- The upright of a telepresence robot, from its deck at z = 160 to z = 1,338 mm. 200 a year.
- Datum: robot's axis, y back. Faces: front y = 32, back y = 92, sides x = ±50.
- Foot: four M8 screws from below at x = ±40, y = 43 and 81. The front two positions also take lifting eyes on top.
- Front: lift plate, M6 at x = ±18, z = 900, 1,030, 1,130, 1,290.
- Sides, y = 62: M5 for gussets (z = 200, 280, 360, 440), ring brackets (495, 512, 707, 724) and camera plates (632, 676); M4 for cables (845, 860, 1,070, 1,100).
- Back: M4 for electronics at x = 0, z = 240, 320, 410, 490, 600, 680, 880, 960, 1,140 and 1,290, a shelf (±16, 392) and a panel (±40, 1,032).
- Loads: 97 N push at z = 1,300; a 125 N head hung in front.
- The inside can't be reached.

Everything bolts to this part from four sides and nobody can hold a nut inside, so the walls themselves must take threads. A section of our own in 6063-T6 does that. One die serves about 240 m a year, and each piece is then only sawn, drilled and tapped in a jig.

Side and back walls are 6 mm, seven turns of M5. The front wall is 8 mm for the lift's M6 screws. Each corner has a solid lump with a 6.8 mm port along its whole length. The ports are tapped M8 for 24 mm at the foot, and the front two also at the top for the eyes. No foot plate or weld is needed.

Strength hardly enters. The gussets end near z = 470, and above them the push gives 97 × 830 = 80 N m. The head hangs about 125 mm ahead of the section's middle, and adds 125 × 125 = 16 N m when the push is forward. On a section modulus of about 39,000 mm³ the 96 N m make 2.5 MPa. The closed box also resists twist when someone pulls at one edge of the screen.

The part in CadQuery (millimetres):

```python
"""Spine."""

import cadquery as cq

TAP_DRILL = {3: 2.5, 4: 3.3, 5: 4.2, 6: 5.0, 8: 6.8}
RING_Z = (536, 748)
STOP_Z = 1032
DECK_Z = 150
DECK_T = 10
DECK_TOP = DECK_Z + DECK_T
SPINE_HALF, SPINE_Y, SPINE_BACK, SPINE_TOP, SPINE_WALL, SPINE_FACE = 50, 32, 92, 1338, 6, 8
SPINE_MID = (SPINE_Y + SPINE_BACK) / 2
SPINE_PORTS = [(x, y) for x in (-40, 40) for y in (SPINE_Y + 11, SPINE_BACK - 11)]
GUSSET_SCREW_Z = (200, 280, 360, 440)
UNIT_SCREWS = 80
NETWORK_Z, RESERVE_Z, SHUNT_Z, LIFT_DRIVE_Z, RADIO_Z, RADIO_SCREWS = 280, 450, 640, 920, 1215, 150
SERVICE_Z = 375
SERVICE_LEGS = (39, 25)
BULKHEAD_T = 4
BRACKET_SCREWS = (20, 37)
CHEEK_SCREW_Z = (632, 676)
REAR_POST_X, CLIP_Z = 40, (860, 1100)
PLATE_SCREW_X = 18
PLATE_SCREW_Z = (900, 1030, 1130, 1290)
LOOP_POST_Z = (845, 1070)
AHEAD = (0, -1, 0)
BACK = (0, 1, 0)


def both(*points):
    """The points and their mirror images in x."""
    return [(s * p[0], *p[1:]) for p in points for s in (1, -1)]


def holes(points, d, z0, z1):
    """Round upright tools for holes at the points."""
    return cq.Workplane("XY", origin=(0, 0, z0)).pushPoints(points).circle(d / 2).extrude(z1 - z0)


def spine_extrusion():
    """The extrusion: a thick front wall for the lift, and a screw port in each corner."""
    x, y0, y1, lump = SPINE_HALF - SPINE_WALL, SPINE_Y + SPINE_FACE, SPINE_BACK - SPINE_WALL, 13
    right = [(x - lump, y0), (x - lump, y0 + 7), (x - 6, y0 + lump), (x, y0 + lump), (x, y1 - lump - 2), (x - 6, y1 - lump - 2), (x - lump, y1 - 9), (x - lump, y1)]
    length = SPINE_TOP - DECK_TOP
    void = (
        cq.Workplane("XY", origin=(0, 0, DECK_TOP))
        .polyline(right + [(-px, py) for px, py in reversed(right)])
        .close()
        .extrude(length)
        .edges("|Z")
        .fillet(2)
    )
    return (
        cq.Workplane("XY", origin=(0, SPINE_MID, DECK_TOP))
        .rect(2 * SPINE_HALF, SPINE_BACK - SPINE_Y)
        .extrude(length)
        .edges("|Z")
        .fillet(2)
        .cut(void)
        .cut(holes(SPINE_PORTS, TAP_DRILL[8], DECK_TOP, SPINE_TOP))
    )


BRACKET_TOPS = [z - BULKHEAD_T for z in RING_Z]
BRACKET_SCREW_Z = [top - down for top in BRACKET_TOPS for down in BRACKET_SCREWS]
SERVICE_POINTS = both((16, SERVICE_Z + SERVICE_LEGS[1] - 8))
BACK_UNIT_POINTS = [(0, z + s * pitch / 2) for z, pitch in ((NETWORK_Z, UNIT_SCREWS), (RESERVE_Z, UNIT_SCREWS), (SHUNT_Z, UNIT_SCREWS), (LIFT_DRIVE_Z, UNIT_SCREWS), (RADIO_Z, RADIO_SCREWS)) for s in (-1, 1)]
PLATE_POINTS = both(*[(PLATE_SCREW_X, z) for z in PLATE_SCREW_Z])
SPINE_TAPS = ([(size, (s * SPINE_HALF, SPINE_MID, z), (-s, 0, 0), SPINE_WALL) for s in (-1, 1) for size, heights in ((5, (*GUSSET_SCREW_Z, *BRACKET_SCREW_Z, *CHEEK_SCREW_Z)), (4, CLIP_Z + LOOP_POST_Z)) for z in heights]
              + [(6, (x, SPINE_Y, z), BACK, SPINE_FACE) for x, z in PLATE_POINTS]
              + [(4, (x, SPINE_BACK, z), AHEAD, SPINE_WALL) for x, z in SERVICE_POINTS + BACK_UNIT_POINTS]
              + [(4, (x, SPINE_BACK, z), AHEAD, 8.5) for x, z in both((REAR_POST_X, STOP_Z))])
PORT_DEPTH, EYE_PORTS = 24, [p for p in SPINE_PORTS if p[1] < SPINE_MID]  # the front ports take two M8 lifting eyes at the top

taps = cq.Compound.makeCompound(
    [cq.Solid.makeCylinder(size / 2, wall + 1, cq.Vector(*point), cq.Vector(*way)) for size, point, way, wall in SPINE_TAPS]
)

spine = (
    spine_extrusion()
    .cut(holes(SPINE_PORTS, 8, DECK_TOP, DECK_TOP + PORT_DEPTH))
    .cut(holes(EYE_PORTS, 8, SPINE_TOP - PORT_DEPTH, SPINE_TOP))
    .cut(cq.Workplane(obj=taps))
)

result = spine
```
